- Closes the case of a speed controller that hangs under a drone's arm. 80,000 a year, at four an aircraft.
- Datum: middle of the case's wire end, at the rim; x into the case, z up.
- Case: 135 by 60 mm outside, 4.5 mm corners, 2 mm walls.
- Circuit board: its top lies 13.4 mm below the rim.
- Four M3 screws at x 34 and 88, y ±21, come up through case and board into bosses on the arm. These bosses end 2 mm above the rim. The screws must clamp everything in one go, at about 500 N each.
- The arm's sleeve passes 3 mm above the rim, and 2.5 mm above it at the wire end.
- A rubber wire seal, 49 mm wide, fills the wire end and reaches 4.6 mm inside.
- Rain and hosing. The controller is replaced whole, never opened.

There are 2.5 to 3 mm between the rim and the arm's sleeve, so the lid is a flat 2 mm plate that just meets the bosses and leaves at least 0.5 mm free.

Four posts reach down to the board. The screw force then runs straight from case to board to post to boss, and the plate is not bent. At its tip a post is about 6.1 mm across with a 3.3 mm hole. That leaves 21 mm², so 500 N gives 24 MPa, which glass-filled nylon bears.

A lip 2 mm deep and 1.4 mm thick drops inside the case wall with 0.3 mm of play. It centres the lid and backs a bead of sealant, which is enough at the rim of a case that is never opened. The lip runs round three sides and stops 8 mm from the wire end, clear of the rubber seal.

The bead does not close the four screw holes: water can creep along the screws to both faces of the board, where dry contact would let it in. So before the case is closed, each hole gets a ring of the same sealant under the board and another under the post's tip. A jig presses the lid down over the posts until the sealant sets, so the rings end up thin and the screws don't slacken on soft rubber. Meanwhile 3 mm PTFE pins keep the holes clear.

Posts and lip all point one way, so a simple two-part mould makes it.

The part in build123d (millimetres):

```python
"""Controller lid. The brief's datum lies at (-50, 0, -29) here, and x runs the other way, out of the wire end."""

from math import acos, cos, radians, tan
from build123d import *

ESC_X = (-185, -50)
ESC_HALF = 30
ESC_TOP = -27
ESC_RIM = -29
ESC_SCREWS = [(x, y) for x in (-138, -84) for y in (-21, 21)]
ESC_BOARD_Z = -44
BOARD_T = 1.6
CUT = Mode.SUBTRACT
Z = Vector(0, 0, 1)


def slope(angle):
    return tan(radians(angle))


def whole(half):
    """A symmetric outline from its +x half."""
    return [*half, *((-p[0], *p[1:]) for p in reversed(half))]


def rect(x0, x1, y0, y1):
    return [(x0, y0), (x1, y0), (x1, y1), (x0, y1)]


def outline(points, r=0.0, grow=0.0):
    """Sketch through corners (x, y) or (x, y, radius), rounded by r and moved outward by grow."""
    corners = [Vector(*p[:2]) for p in points]
    sense = 1 if sum(a.cross(b).Z for a, b in zip(corners, corners[1:] + corners[:1])) > 0 else -1
    arcs = []
    for k, corner in enumerate(corners):
        a, b = (corner - corners[k - 1]).normalized(), (corners[(k + 1) % len(corners)] - corner).normalized()
        corner += (a + b).cross(Z) * (sense * grow / (1 + a.dot(b)))
        radius, half = points[k][2] if len(points[k]) > 2 else r, acos(a.dot(b)) / 2
        radius = radius and max(radius + grow * (1 if a.cross(b).Z * sense > 0 else -1), 0.3)
        arcs.append((corner - a * radius * tan(half), corner + (b - a).normalized() * radius * (1 / cos(half) - 1), corner + b * radius * tan(half)))
    edges = []
    for k, arc in enumerate(arcs):
        edges.append(Edge.make_line(arcs[k - 1][2], arc[0]))
        if (arc[0] - arc[2]).length > 1e-6:
            edges.append(Edge.make_three_point_arc(*arc))
    return Face(Wire(edges))


def lofted(sketches, ruled=True):
    with BuildPart() as feature:
        loft(list(sketches), ruled=ruled)
    return feature.part


def pad(points, z0, z1, r=0.0, draft=1.0, lean=(0, 0), on=Plane.XY):
    """A drafted extrusion that narrows from z0 to z1; lean is its drift in x and y for each mm of z."""
    drift = Pos(lean[0] * (z1 - z0), lean[1] * (z1 - z0), z1)
    return lofted([on * Pos(0, 0, z0) * outline(points, r), on * drift * outline(points, r, -abs(z1 - z0) * slope(draft))])


def turned(profile, at=(0, 0), on=Plane.XY):
    """A profile of (radius, height) revolved about the plane's normal."""
    frame = Plane(on.from_local_coords((*at, 0)), on.x_dir, on.z_dir)
    with BuildPart() as feature:
        revolve(frame * (Plane.XZ * outline(profile)), Axis(frame.origin, frame.z_dir))
    return feature.part


def post(d, z0, z1, at=(0, 0), draft=1.0, on=Plane.XY):
    """A round boss, d across at z0, that narrows toward z1."""
    return turned([(0, z0), (d / 2, z0), (d / 2 - abs(z1 - z0) * slope(draft), z1), (0, z1)], at, on)


ESC_PLAN = rect(*ESC_X, -ESC_HALF, ESC_HALF)

with BuildPart() as piece:
    add(pad(ESC_PLAN, ESC_RIM, ESC_TOP, 4.5))
    add([post(6.6, ESC_RIM, ESC_BOARD_Z + BOARD_T, at) for at in ESC_SCREWS])  # each tip is bedded on the board in a thin ring of sealant, which is left out
    lip = [(x, y) for y, x in whole([(ESC_HALF - 2.3, ESC_X[0] + 2.3), (ESC_HALF - 2.3, ESC_X[1] - 8), (ESC_HALF - 3.7, ESC_X[1] - 8), (ESC_HALF - 3.7, ESC_X[0] + 3.7)])]
    add(pad([(*p, r) for p, r in zip(lip, (2.4, 0, 0, 1, 1, 0, 0, 2.4))], ESC_RIM, ESC_RIM - 2, draft=2))
    add([post(3.3, ESC_BOARD_Z, ESC_TOP, at, -0.7) for at in ESC_SCREWS], mode=CUT)

result = piece.part
```
